Design the trailing wheel of a robotic lawn mower. It rolls freely and swivels with its fork.

- It turns on a fixed steel axle of 8 mm, whose centre must ride 45 mm above the ground.
- The fork's cheeks are 33.5 mm apart, and nothing else in the fork comes nearer than 47 mm to the axle's centre.
- Load: 42 N in steady running, 85 N over bumps. Speed: 0.35 m/s, a few hours every day.
- It must not cut into soft turf, and should scrub little when the mower turns on the spot.
- Wet grass, sand and frost. Nobody will oil it.
- Cost matters more than silence. Quantity: 30,000 a year.

At 0.35 m/s a 90 mm wheel turns only 74 times a minute, and an 8 mm axle then slides at 0.03 m/s. Ball bearings would only collect sand, so the wheel runs plain on the steel. PP is cheap, takes up no water and needs no oil.

The tread is 30 mm wide to spread the load on turf. It is crowned: 90 mm across in the middle and 86.8 at the edges, so on firm ground it touches near the centre and scrubs little. The crown also lets both mould halves release from a parting line round the middle.

A web 3.4 mm thick joins rim and hub. The hub is 32.8 mm long, so the cheeks guide the wheel with about 0.35 mm at each end. The bore is 8.2 mm in the middle and opens slightly outward as draft. The wheel therefore bears mostly on the middle of its hub and can rock a little, which does no harm on a trailing wheel.

The model, in build123d:

```python
"""Rear wheel."""

import math
from build123d import *

def slope(angle):
    return math.tan(math.radians(angle))


CASTOR_R = 45
CASTOR_PIN = 8
FORK_WIDTH = 40
FORK_WALL = 3.2

hub, half, bore = FORK_WIDTH / 2 - FORK_WALL - 0.4, 15, CASTOR_PIN / 2 + 0.1
with BuildPart() as wheel:
    with BuildSketch(Plane.XZ):
        with BuildLine():
            side = [(CASTOR_R - 1.6, half), (CASTOR_R - 4, half), (CASTOR_R - 4.3, 1.7), (bore + 3.4, 1.7), (bore + 3, hub), (bore + hub * slope(0.55), hub)]
            Polyline(*side, (bore, 0), *[(r, -z) for r, z in reversed(side)])
            ThreePointArc((CASTOR_R - 1.6, -half), (CASTOR_R, 0), (CASTOR_R - 1.6, half))
        make_face()
    revolve(axis=Axis.Z)

result = wheel.part
```
